- Carries one driven wheel of a low floor vehicle, with its gear motor, and lets the wheel rise and fall.
- Datum: wheel axis at the gearbox's face; x forward, y up, z outboard.
- Gearbox at z = 0: pilot 40 mm across, 3 long; four M5 threads on a 52 mm circle, at 45°.
- Wheel shaft: two bearings 15 x 32 x 9, starting at z = 7 and z = 24. The wheel begins at z = 39.
- Pivot: 12 mm pin at x = 150, y = -17.5, in two bushes, 14 mm outside, 8 mm long, with 1 mm flanges. The clevis ears are 10 mm thick, 25.4 apart, centred on z = 24.5.
- A 22 mm spring presses down on y = 26 at x = -45, z = 14. Rubber buffers with M4 studs sit there and below, on y = -3.
- Swing: 6.7° down, 3.1° up.
- Worst load, where the tyre meets the floor (y = -62.5, z = 54): 294 N upward, with 147 N sideways in a skid.
- Wet floor; 50 a year.

Gearbox, bearings, pivot and spring must sit true to each other, so one milled block carries them all. A casting tool would not pay at 50 a year. 6061-T6 mills well and stands the wet.

The arm is 36 mm thick. One 32 mm bore, entered from the gearbox side, takes both bearings up to z = 33, and leaves a 3 mm shoulder with a 28 mm hole. A circlip groove closes the other end.

The gearbox screws come from outboard. Their heads are sunk 5.5 mm, because the wheel runs only 3 mm from that face.

Beyond x = 116 the arm starts at z = 13, which clears the clevis's inner ear. The eye that remains is 23 mm wide. In a skid the load twists it by about 18 N m and bends it sideways by 22, together 28 N m; over 15 mm between bush centres that is some 1,900 N, or 20 MPa on each bush.

The tail ends at x = -60, so the spring sits wholly on it. M4 threads from above and below take the buffers.

The model, in build123d:

```python
"""Right swing arm."""

import functools
import math
from build123d import *

ARM_X, ARM_T, ARM_L, ARM_DROP, ARM_HEAD = 96, 36, 150, 17.5, 26
EYE_R = 13
EYE_STEP = 116
EYE_Z = 13
BUSH_D = 14
TAIL_L, TAIL_UNDER, TAIL_THREAD, SPRING_ARM = 60, 3, 12, 45
PILOT_D, PILOT_L, PILOT_PLAY, GEAR_CIRCLE = 40, 3, 0.3, 52  # face of a 60 mm gearbox
GEAR_SCREWS = [(GEAR_CIRCLE / 2 * math.cos(math.radians(a)), GEAR_CIRCLE / 2 * math.sin(math.radians(a))) for a in (45, 135, 225, 315)]
GEAR_CBORE, GEAR_CBORE_DEPTH = 9.5, 5.5
LEAD_IN = 0.5
BEARING_D = 32
BEARING_W = 9
BEARING_Z = (7, 24)
SHOULDER_D = 28
BEARING_END = BEARING_Z[1] + BEARING_W
BORE_GROOVE = 33.7
BORE_GROOVE_W = 1.3
END_FLOAT = 0.2
SPRING_X = 110
CLEAR = {3: 3.4, 4: 4.5, 5: 5.5, 6: 6.6}
PITCH = {3: 0.5, 4: 0.7, 5: 0.8, 6: 1, 12: 1.75}
UP = (0, 0, 1)
FORE = (0, 1, 0)
CUT = Mode.SUBTRACT


def outline(*corners):
    """A closed sketch through corners (u, v), or (u, v, radius) where one is rounded."""
    with BuildSketch() as shape:
        Polygon(*[corner[:2] for corner in corners], align=None)
        for u, v, radius in (corner for corner in corners if len(corner) == 3):
            fillet(shape.vertices().sort_by_distance((u, v, 0))[0], radius)
    return shape.sketch


def across(axis, at):
    """The sketch plane square to an axis: (y, z) on x, (x, z) on y, (x, y) on z."""
    return {"x": Plane.YZ.offset(at), "y": Plane.XZ.offset(-at), "z": Plane.XY.offset(at)}[axis]


def prism(axis, sketch, start, end, mode=Mode.ADD):
    """Extrudes a sketch along an axis."""
    way = {"x": (1, 0, 0), "y": FORE, "z": UP}[axis]
    extrude(across(axis, min(start, end)) * sketch, amount=abs(end - start), dir=way, mode=mode)


def rounds(axis, d, places, start, end, mode=Mode.ADD):
    """Round bosses along an axis."""
    with BuildSketch() as circles:
        with Locations(*places):
            Circle(d / 2)
    prism(axis, circles.sketch, start, end, mode)


def holes(axis, d, places, start, end):
    rounds(axis, d, places, start, end, CUT)


def rod(d, start, end, mode=Mode.ADD):
    rounds("z", d, [(0, 0)], start, end, mode)


def block(x0, x1, y0, y1, z0, z1, mode=Mode.ADD):
    prism("z", outline((x0, y0), (x1, y0), (x1, y1), (x0, y1)), z0, z1, mode)


def arm_eye(side):
    """The drive's Y is up on the right side and down on the left."""
    return ARM_L, -side * ARM_DROP


def arm_outline(side):
    head, slope = ARM_HEAD, math.atan2(ARM_DROP, ARM_L)

    def flank(x, way):
        return x, way * EYE_R / math.cos(slope) - x * math.tan(slope)

    corners = [flank(ARM_L + EYE_R * math.sin(slope), 1), (*flank(2 * head, 1), 20), (head, head, 10), (-TAIL_L, head, 3), (-TAIL_L, -TAIL_UNDER, 3), (-head, -TAIL_UNDER, 6.5),
               (-head, -head, 7), (head, -head, 10), (*flank(1.5 * head, -1), 20), flank(ARM_L - EYE_R * math.sin(slope), -1)]
    with BuildSketch() as shape:
        add(outline(*[(u, side * v, *radius) for u, v, *radius in corners[::side]]))
        with Locations(arm_eye(side)):
            Circle(EYE_R)
    return shape.sketch


def bore(d, start, end, at=(0, 0), lead=LEAD_IN):
    """A bore along Z with a lead-in at its start."""
    way = math.copysign(lead, end - start)
    revolve(Pos(*at) * (Plane.XZ * outline((0, start), (d / 2 + lead, start), (d / 2, start + way), (d / 2, end), (0, end))), Axis((*at, 0), UP), mode=CUT)


@functools.cache
def make_right_swing_arm():
    groove, buffers = BEARING_Z[0] - END_FLOAT, [(-SPRING_ARM, SPRING_X - ARM_X)]
    with BuildPart() as arm:
        prism("z", arm_outline(1), 0, ARM_T)
        block(EYE_STEP, ARM_L + EYE_R, -2 * ARM_HEAD, ARM_HEAD, 0, EYE_Z, CUT)  # room for the clevis's inner ear
        bore(PILOT_D, 0, PILOT_L + PILOT_PLAY)
        bore(BEARING_D, PILOT_L + PILOT_PLAY, BEARING_END)
        rod(SHOULDER_D, 0, ARM_T, CUT)
        rod(BORE_GROOVE, groove - BORE_GROOVE_W, groove, CUT)
        bore(BUSH_D, EYE_Z, ARM_T, arm_eye(1))
        bore(BUSH_D, ARM_T, EYE_Z, arm_eye(1))
        holes("z", CLEAR[5], GEAR_SCREWS, 0, ARM_T)
        holes("z", GEAR_CBORE, GEAR_SCREWS, ARM_T - GEAR_CBORE_DEPTH, ARM_T)
        holes("y", 4 - PITCH[4], buffers, -TAIL_UNDER, ARM_HEAD)
        holes("y", 4, buffers, -TAIL_UNDER, TAIL_THREAD - TAIL_UNDER)  # M4 for both buffers
        holes("y", 4, buffers, ARM_HEAD - TAIL_THREAD, ARM_HEAD)
    return arm.part


result = make_right_swing_arm()
```
